The shaft joins a servo motor to the pinion of a rotary table. Heights are from the motor's face.

- Motor: plain shaft, 14 mm across and 30 mm long, possibly 0.05 mm out of line. It must come off and on easily.
- A clamp ring, 17.02 mm bore, squeezes the joint from 18 to 30 mm; it must stay on the shaft while slack, held by a 17 mm circlip.
- From below come an M20 × 1 locknut (76.5 to 82.5 mm), a seal sleeve (to 93 mm) and two tapered roller bearings (93 to 108 and 134.5 to 149.5 mm) with a spacer of 20.2 mm bore between them. The sleeve and bearings have a 20 mm bore.
- Pinion: teeth start at 152 mm; its 10.52 mm shank reaches 25 mm down and takes a 3 mm cross pin at 131.5 mm.
- Torque 4.8 N m, reversing; 863 N sideways at the teeth. 800 a year.

The nut, sleeve, bearings and spacer all come on from the motor's end, so the diameters step up towards the pinion: 17 mm at the socket, 18.6 mm for the body, which the locknut passes, then the thread and the ground bearing seat. A 25 mm collar at the top stops the upper bearing.

I turn it from toughened 42CrMo4. The bearing seat, the pinion's bore and the motor's socket are ground true to one another, because any error between them shows up at the teeth.

The socket is 14 mm by 26 mm deep, with a 1.5 mm wall slit across for 24 mm, so the ring can close it. A shoulder and a circlip groove keep the ring in place.

Between socket and locknut the shaft is waisted to 12 mm, to bend with a motor that is out of line. Torsion there is only 14 MPa. The cross pin's hole lies under the spacer, so the pin can't work out.

CAD program (CadQuery, mm):

```python
"""Pinion shaft. z = 0 at the socket's mouth, 12 mm above the motor's face; the pinion's end is up."""

import math

import cadquery as cq

EDGE = 0.5  # edge break and lead-in
SMALL_EDGE = 0.3
GEAR_FACE, PINION_FACE = 12, 14
INPUT_SEAL = (25, 45, 7)
FOOT_H = 1
TABLE_Z = 73
INPUT_BEARING = (20, 42, 15, 12, 14, 16, 9)  # 32004, back to back
INPUT_BORE, _, INPUT_W = INPUT_BEARING[:3]
INPUT_CONE_SEAT_D = INPUT_BORE + 0.01
RELIEF_W = 2
MESH_Z = TABLE_Z - GEAR_FACE / 2
SHANK_D = 10.5
SHANK_L = 25
SHANK_ROOM = 2
CROSS_PIN_D = 3
CROSS_PIN_DROP = 20.5
PINION_Z = MESH_Z - PINION_FACE / 2
BLOCK_H = 59
BLOCK_Z = FOOT_H - BLOCK_H
SHAFT_COLLAR_D, SHAFT_COLLAR_H = 25, 2.5
SPACER_H = 26.5
SEAL_SLEEVE = (INPUT_BORE, INPUT_SEAL[0], 10.5)  # hardened and ground inner ring LR 20 x 25 x 10.5
NOSE_BEARING_TOP = PINION_Z - SHAFT_COLLAR_H
SPACER_Z = NOSE_BEARING_TOP - INPUT_W - SPACER_H
LOCATING_BEARING_Z = SPACER_Z - INPUT_W
SLEEVE_Z = LOCATING_BEARING_Z - SEAL_SLEEVE[2]
ADAPTER_H = 34
PLUG_Z = 24
ADAPTER_Z = BLOCK_Z - ADAPTER_H
CLAMP_H = 12
CLIP_D = 16.2
CLIP_GROOVE_W = 1.1
MOTOR_SHAFT_D, SOCKET_DEPTH, SOCKET_OD = 14, 26, 17  # H7, for a servo's 14 x 30 shaft
SOCKET_SLIT, SOCKET_SLIT_DEPTH, SOCKET_MOUTH = 1, 24, 12
SHAFT_BODY_D = 18.6  # the locknut passes over it
WAIST_D, WAIST_FROM, WAIST_TO, WAIST_R = 12, 30, 61, 2  # bends to the motor's misalignment: 0.05 puts about 100 N on the motor's shaft
LOCKNUT_RELIEF_D, LOCKNUT_THREAD_L = 18.4, 8
UNDERCUT_R, SOCKET_FILLET = 0.5, 1.2
SHAFT_Z = ADAPTER_Z + SOCKET_MOUTH
SHAFT_L = PINION_Z - SHAFT_Z
SOCKET_SHOULDER = PLUG_Z + CLAMP_H / 2 - SOCKET_MOUTH
CLIP_GROOVE_Z = SOCKET_SHOULDER - CLAMP_H - CLIP_GROOVE_W
SHAFT_RELIEF = SLEEVE_Z - SHAFT_Z + EDGE


def shaft_profile():
    """The outside as (radius, z) from the socket up, without its waist and the clip's groove."""
    socket, body, thread, relief, seat, collar = (d / 2 for d in (SOCKET_OD, SHAFT_BODY_D, INPUT_BORE, LOCKNUT_RELIEF_D, INPUT_CONE_SEAT_D, SHAFT_COLLAR_D))
    thread_from, seat_from, shoulder = SHAFT_RELIEF - LOCKNUT_THREAD_L, SHAFT_RELIEF + RELIEF_W, SHAFT_L - SHAFT_COLLAR_H
    return [(socket - EDGE, 0), (socket, EDGE), (socket, SOCKET_SHOULDER), (body, SOCKET_SHOULDER), (body, thread_from), (thread, thread_from + thread - body),
            (thread, SHAFT_RELIEF), (relief, SHAFT_RELIEF), (relief, seat_from), (seat, seat_from), (seat, shoulder), (collar, shoulder), (collar, SHAFT_L)]


UNDERCUT_AT = (INPUT_BORE / 2 + UNDERCUT_R / 2, SHAFT_L - SHAFT_COLLAR_H - UNDERCUT_R)  # where the wheel runs out at the collar

profile = shaft_profile()
undercut_x, undercut_z = UNDERCUT_AT
seat_r = INPUT_CONE_SEAT_D / 2
undercut_half = math.sqrt(UNDERCUT_R**2 - (undercut_x - seat_r) ** 2)  # half the undercut's width at the seat

clip_groove = (
    cq.Workplane("XY", origin=(0, 0, CLIP_GROOVE_Z))
    .circle(CLIP_D)
    .circle(CLIP_D / 2)
    .extrude(CLIP_GROOVE_W)
)
waist = (
    cq.Workplane("XY", origin=(0, 0, WAIST_FROM))
    .circle(WAIST_D)
    .circle(WAIST_D / 2)
    .extrude(WAIST_TO - WAIST_FROM)
    .edges(cq.selectors.RadiusNthSelector(0))
    .fillet(WAIST_R)
)
socket_bore = (
    cq.Workplane("XY")
    .circle(MOTOR_SHAFT_D / 2)
    .extrude(SOCKET_DEPTH)
    .faces(">Z")
    .edges()
    .fillet(SOCKET_FILLET)
)
cross_hole = (
    cq.Workplane("XZ")
    .center(0, SHAFT_L - CROSS_PIN_DROP)
    .circle(CROSS_PIN_D / 2)
    .extrude(SHAFT_COLLAR_D / 2, both=True)
)
slit = cq.Workplane("XY").box(SHAFT_COLLAR_D, SOCKET_SLIT, SOCKET_SLIT_DEPTH, centered=(True, True, False))

shaft = (
    cq.Workplane("XZ")
    .polyline([(0, 0), *profile[:-3], (seat_r, undercut_z - undercut_half)])
    .threePointArc((undercut_x - UNDERCUT_R, undercut_z), (seat_r, undercut_z + undercut_half))
    .polyline([*profile[-3:], (0, SHAFT_L)], includeCurrent=True)
    .close()
    .revolve(360, (0, 0, 0), (0, 1, 0))
    .cut(clip_groove)
    .cut(waist)
)
shaft = (
    shaft.faces(">Z")
    .workplane(origin=(0, 0, SHAFT_L))
    .hole(SHANK_D, SHANK_L + SHANK_ROOM)
    .faces(">Z")
    .edges(cq.selectors.RadiusNthSelector(0))
    .chamfer(SMALL_EDGE)
    .cut(cross_hole)
)
shaft = (
    shaft.cut(socket_bore)
    .faces("<Z")
    .edges(cq.selectors.RadiusNthSelector(0))
    .chamfer(EDGE)
    .cut(slit)
)

result = shaft
```
